- Carries one motor coil and insulates it from the iron. Datum: the tooth's centreline, the stack's middle and the flat yoke face at the tooth's root.
- Tooth: 13.8 mm wide, 80 mm long. It is pushed on from the tooth's free end.
- Twelve such teeth stand 30° apart, with their yoke faces 77 mm from the motor's axis. A wound former must pass the wound ones on both sides as it is pushed on.
- Slot wedges, which lean 15° to it, bear on its edge beside the tooth, 22.66 mm from the yoke face.
- Wire: 2.1 mm over enamel, 31 turns, wound straight on under tension. The first lead starts at the yoke end and must leave to the rear.
- The yoke is flat for 18.2 mm each side of the centreline.
- A circuit board rests on its rear end, 61.5 mm from the stack's middle.
- At least 0.8 mm of solid insulation, up to 155 °C; resin is poured round it later.
- 18,000 a year.

PPS with 40% glass stays stiff at 155 °C and flows into thin walls, and 18,000 a year pays for a mould with two slides.

The mould opens along the tooth, and the slides form the winding space between the cheeks. The hollow needs 0.5° of draft, so its wall is 0.9 mm at the yoke end and 1.1 mm at the tip, above the 0.8 mm asked.

The body is 16.2 mm wide with round ends, so the wire bends at 8 mm radius and not over a corner. These ends are cored to keep the walls even.

The large cheek, 32.4 × 122.3 mm, lies on the flat of the yoke and carries the board at its rear tip. The small one is 24 × 110 mm. At 22.6 mm high, the former has 0.06 mm of play under the wedges. A 2.6 mm slot, open to the rear, lets the first lead out through the large cheek. The front tip has a flat 0.7 mm deep for the gate's stub.

The part in CadQuery (millimetres):

```python
"""Coil former. A bobbin that slides onto a tooth: the large cheek lies on the yoke, and the wedges bear on the small one. The rear end is toward -Y."""

import math
import cadquery as cq

LEAD_IN = 1
STACK_L = 80
TOOTH_W = 13.8
TOOTH_ROOT = 77
FORMER_TIP, FORMER_W, FORMER_PLAY, FORMER_END_PLAY, FORMER_FILLET, MOULD_DRAFT = 54.4, 16.2, 0.1, 0.3, 0.3, 0.5
CHEEK_T, CHEEK_W, CHEEK_L, TIP_CHEEK_W, TIP_CHEEK_L = 1.1, 32.4, 123, 24, 110  # a wound former passes its neighbours by 0.6
GATE_ROOM = 0.7  # for a gate's stub, clear of the iron: a flat at the front tip of the large cheek
WIRE = 2.1
TURN_AT = STACK_L / 2 + 0.5
START_AT = STACK_L / 2 + 2.5
START_SLOT = 2.6


def lean(length, angle):
    return length * math.tan(math.radians(angle))


FORMER_H = TOOTH_ROOT - FORMER_TIP


def winding_room(reach):
    """What lies between a former's cheeks, which are drafted toward both sides."""
    half = [(0, CHEEK_T), (reach, CHEEK_T - lean(reach, MOULD_DRAFT)), (reach, FORMER_H - CHEEK_T + lean(reach, MOULD_DRAFT)), (0, FORMER_H - CHEEK_T)]
    points = half + [(-x, z) for x, z in half[2:0:-1]]
    return cq.Workplane("XZ").polyline(points).close().extrude(CHEEK_L, both=True)


def root_edges(z):
    """The edges around the core where it meets the cheek whose inner face is near z."""
    x, y = FORMER_W / 2 + 1, TURN_AT + FORMER_W / 2 + 1
    return cq.selectors.BoxSelector((-x, -y, z - CHEEK_T / 2), (x, y, z + CHEEK_T / 2), boundingbox=True)


wide, long = (size + 2 * (play + lean(FORMER_H, MOULD_DRAFT)) for size, play in ((TOOTH_W, FORMER_PLAY), (STACK_L, FORMER_END_PLAY)))

tip_cheek = (
    cq.Workplane("XY", origin=(0, 0, FORMER_H - CHEEK_T))
    .slot2D(TIP_CHEEK_L, TIP_CHEEK_W, 90)
    .extrude(CHEEK_T)
)
core = cq.Workplane("XY").slot2D(2 * TURN_AT + FORMER_W, FORMER_W, 90).extrude(FORMER_H)

hollow = (
    cq.Sketch()
    .push([(0, long / 2), (0, -long / 2)])
    .circle(wide / 2)
    .reset()
    .rect(CHEEK_W, long + 2 * CHEEK_T, mode="s")
    .vertices()
    .fillet(LEAD_IN)
    .reset()
    .rect(wide, long)
)

former = (
    cq.Workplane("XY")
    .slot2D(CHEEK_L, CHEEK_W, 90)
    .extrude(CHEEK_T)
    .moveTo(0, CHEEK_L / 2)
    .rect(CHEEK_W, 2 * GATE_ROOM)
    .cutBlind(CHEEK_T)
    .union(tip_cheek)
    .cut(winding_room(CHEEK_W))
    .union(core)
    .edges(root_edges(CHEEK_T) + root_edges(FORMER_H - CHEEK_T))
    .fillet(FORMER_FILLET)
    .moveTo((FORMER_W + WIRE) / 2, -(START_AT + CHEEK_L) / 2)
    .slot2D(CHEEK_L - START_AT, START_SLOT, 90)
    .cutBlind(CHEEK_T)
    .cut(cq.Workplane("XY").placeSketch(hollow).extrude(FORMER_H, taper=MOULD_DRAFT))
)

result = former
```
